- Front half of a tilting camera head on a small drone. Datum: tilt axis along x, lens toward −y, z up, mm.
- Cheeks either side: faces at x ±11, with bearing seats of 6.2 diameter on the axis, about 1 long. The head turns 90 degrees each way at 60 degrees a second. A wall stands 13.2 behind the axis.
- Rear half: meets this one at y 0. It has screw holes of 1.9 at (x, z) 5.2, 6.2 and −5.2, −6.2, with recesses 3.55 across and 0.6 deep facing this half. The screws are thread-forming, 1.7 x 5, and their heads seat at y 1.8.
- Servo in the rear half reaches forward to y −3.5, within z ±3.1.
- Camera: lens 7.0 across and 4.3 long, on a block 8.5 square and 4.8 long; must sit level.
- Window, 14 across and 0.5 thick, under a ring 0.3 thick.
- Leads leave along the axis through one side, at −x. Through the other comes the tilt key, which ties the servo's shaft to the drone: its sleeve is 3.8 across, and its head starts at x 12.5.
- May strike a wall first: 130 g at 3 m/s. Dry rooms.
- 100,000 a year.

The camera, window and bearings must line up with each other, so one black ABS moulding holds all three. Black also keeps stray light from the lens.

Its length follows from the stack: servo to y −3.5, 0.2 mm of air, block 4.8, lens 4.3, 0.1 mm of air, window 0.5 and ring 0.3 bring the barrel's front to y −13.7. The barrel is 16.4 mm across, which leaves 1.1 mm of wall round the window's seat. Whether that rim survives a wall at 3 m/s is to be tested.

Two plates inside, above and below the block, hold its first 3 mm with 0.04 to 0.07 mm of play a side, so the picture stays level while the adhesive sets. Their mouths flare by 0.4 mm to let the block in.

The body is a drum 20.6 mm wide with 1.2 mm walls. Half-trunnions of 6.0 mm run in the seats, and collars keep the head centred between the cheeks with about 0.2 mm a side. A 4 mm bore passes the leads on one side and takes the tilt key's sleeve on the other, with 0.1 mm a side. Two bosses with 1.35 mm pilots end in spigots 0.6 mm high, which locate the rear half.

The model, in build123d:

```python
"""Head front. Carries the lens window, half of each trunnion, and the camera module, which two plates hold level."""

import functools
import math
from build123d import *

RIB = 1.0
DRAFT = 1.0
HEAD_W, HEAD_R, HEAD_BACK, HEAD_CORNER, HEAD_BLEND, HEAD_WALL = 20.6, 9.8, 10.8, 7.0, 1.6, 1.2
BARREL_D, BARREL_L, BARREL_BLEND, HOOD_T, HOOD_SPAN = 16.4, 13.7, 0.6, 0.7, 80
GLASS_D = 14.0
GLASS_T = 0.5
RING_T = 0.3
LENS_D = 7.0
LENS_L = 4.4  # from the block to the window: the lens, 4.3, and 0.1 of air
SENSOR_W = 8.5
SENSOR_PLAY, SENSOR_GRIP, LEAD_IN = 0.04, 3.0, 0.4  # two plates hold the sensor's block level
TRUNNION_D = 6.0
TRUNNION_BORE = 4.0
TRUNNION_X = 12.3
COLLAR_D = 8.0
COLLAR_X = 10.8
HEAD_SCREWS, SPIGOT = [(5.2, 6.2), (-5.2, -6.2)], 0.6  # x, z
BOSS_D = 3.6
PILOT_D = 1.35
PILOT_L = 4.9


def slope(degrees):
    return math.tan(math.radians(degrees))


def polar(r, degrees, z=0.0):
    return Vector(r * math.cos(math.radians(degrees)), r * math.sin(math.radians(degrees)), z)


def across(y):
    """The upright plane at y, with the part's own x and z; it faces -y."""
    return Plane.XZ.offset(-y)


def posts(points, d, z0, z1, taper=0.0):
    """Round posts or holes from z0 to z1; with a taper they narrow toward z1."""
    r0, r1 = d / 2, d / 2 - abs(z1 - z0) * slope(taper)
    planes = [Plane((x, y, z0), z_dir=(0, 0, z1 - z0)) for x, y in points]
    return [Solid.make_cone(r0, r1, abs(z1 - z0), p) if taper else Solid.make_cylinder(r0, abs(z1 - z0), p) for p in planes]


def rib(x0, x1, y0, y1, z0, z1, taper=0.0):
    """A block from z0 to z1; with a taper, or one for x and one for y, it narrows toward z1."""
    with BuildPart() as block:
        with BuildSketch(Plane.XY.offset(z0)):
            with Locations(((x0 + x1) / 2, (y0 + y1) / 2)):
                Rectangle(abs(x1 - x0), abs(y1 - y0))
        if taper:
            less_x, less_y = (2 * abs(z1 - z0) * slope(angle) for angle in (taper if isinstance(taper, tuple) else (taper, taper)))
            with BuildSketch(Plane.XY.offset(z1)):
                with Locations(((x0 + x1) / 2, (y0 + y1) / 2)):
                    Rectangle(abs(x1 - x0) - less_x, abs(y1 - y0) - less_y)
            loft(ruled=True)
        else:
            extrude(amount=z1 - z0)
    return block.part.solid()


def wedge(corners, half_width):
    """A profile of y and z, drawn out to both sides."""
    with BuildPart() as prism:
        with BuildSketch(Plane.YZ):
            with BuildLine():
                Polyline(*corners, close=True)
            make_face()
        extrude(amount=half_width, both=True)
    return prism.part


def sector(r0, r1, middle, span):
    """A piece of a ring."""
    a, b = middle - span / 2, middle + span / 2
    with BuildSketch() as piece:
        with BuildLine():
            ThreePointArc(polar(r1, a), polar(r1, middle), polar(r1, b))
            Line(polar(r1, b), polar(r0, b))
            ThreePointArc(polar(r0, b), polar(r0, middle), polar(r0, a))
            Line(polar(r0, a), polar(r1, a))
        make_face()
    return piece.sketch


def along_y(points, d, y0, y1, taper=0.0):
    """Posts or holes at (x, z), from y0 to y1."""
    return [post.rotate(Axis.X, 90) for post in posts(points, d, -y0, -y1, taper)]


def along_x(d, x0, x1):
    return posts([(0, 0)], d, x0, x1)[0].rotate(Axis.Y, 90)


@functools.cache
def head_body(end, inset=0.0):
    """The head's front (end -1), a drum with the lens barrel, or its squared back (1); with an inset, the room inside."""
    r, back, side = HEAD_R - inset, HEAD_BACK - inset, HEAD_W / 2 - inset
    lean, far, over = slope(DRAFT), HEAD_BACK + 1, 2.0
    with BuildPart() as body:
        with BuildSketch(Plane.YZ) as view:
            if end < 0:
                Circle(r)
            else:
                Polygon((-over, -r - over * lean), (back, back * lean - r), (back, r - back * lean), (-over, r + over * lean), align=None)
                fillet(view.vertices().group_by(Axis.X)[-1], HEAD_CORNER - inset)
        extrude(amount=side + 1, both=True)
        with BuildSketch():
            Polygon((side + end * far * lean, -far), (side - end * far * lean, far), (end * far * lean - side, far), (-side - end * far * lean, -far), align=None)
        extrude(amount=far, both=True, mode=Mode.INTERSECT)
        fillet([e for e in body.edges() if abs(e.center().X) > side - 0.5 and e.bounding_box().max.Y > 0], max(HEAD_BLEND - inset, HEAD_WALL / 2))
        if end < 0:
            add(along_y([(0, 0)], BARREL_D - 2 * inset, (inset + GLASS_T + RING_T if inset else 0) - BARREL_L, -HEAD_R / 4, -DRAFT))
            if not inset:
                fillet(body.edges(Select.NEW), BARREL_BLEND)
    return body.part


def trunnions():
    return [along_x(TRUNNION_D, -TRUNNION_X, TRUNNION_X), along_x(COLLAR_D, -COLLAR_X, COLLAR_X)]


seat = GLASS_T + RING_T - BARREL_L
flat, mouth, lean = SENSOR_W / 2 + SENSOR_PLAY, seat + LENS_L + SENSOR_GRIP, SENSOR_GRIP * slope(0.5 * DRAFT)
plate = wedge([(seat, flat - 1.5 * lean), (mouth, flat + lean), (mouth + LEAD_IN, flat + LEAD_IN), (mouth + LEAD_IN, flat + HEAD_WALL), (seat, flat + HEAD_WALL + 3 * lean)], HEAD_W / 2)
with BuildPart() as room:
    add(head_body(-1, HEAD_WALL))
    add([plate, plate.mirror(Plane.XY)], mode=Mode.SUBTRACT)
    inside = along_y([(0, 0)], LENS_D + 0.2 + 2 * RIB, seat + LENS_L, seat, -DRAFT) + along_y(HEAD_SCREWS, BOSS_D, 0, -BARREL_L, -DRAFT)
    inside += [rib(x - BOSS_D / 2 + 0.2, x + BOSS_D / 2 - 0.2, z, 2 * z, 0, BARREL_L, -DRAFT).rotate(Axis.X, 90) for x, z in HEAD_SCREWS]
    add(inside, mode=Mode.SUBTRACT)
with BuildPart() as front:
    add([head_body(-1), *trunnions()])
    loft([across(y) * sector(BARREL_D / 2 - 0.5, BARREL_D / 2 + HOOD_T + grow, -90, HOOD_SPAN + 14 * grow) for y, grow in ((-BARREL_L, 0), (-HEAD_R / 4, 0.2))], ruled=True)
    add([room.part, along_x(TRUNNION_BORE, -HEAD_W, HEAD_W)], mode=Mode.SUBTRACT)
    split(bisect_by=across(0))
    add(along_y(HEAD_SCREWS, BOSS_D - 0.2, 0, SPIGOT))
    cuts = along_y([(0, 0)], GLASS_D + 0.2, seat, -BARREL_L - 1, -DRAFT) + along_y([(0, 0)], LENS_D + 0.15, seat - 1, seat + LENS_L + 1, -0.6 * DRAFT)
    add(cuts + along_y(HEAD_SCREWS, PILOT_D, SPIGOT + 1, SPIGOT + 0.4 - PILOT_L), mode=Mode.SUBTRACT)

result = front.part
```
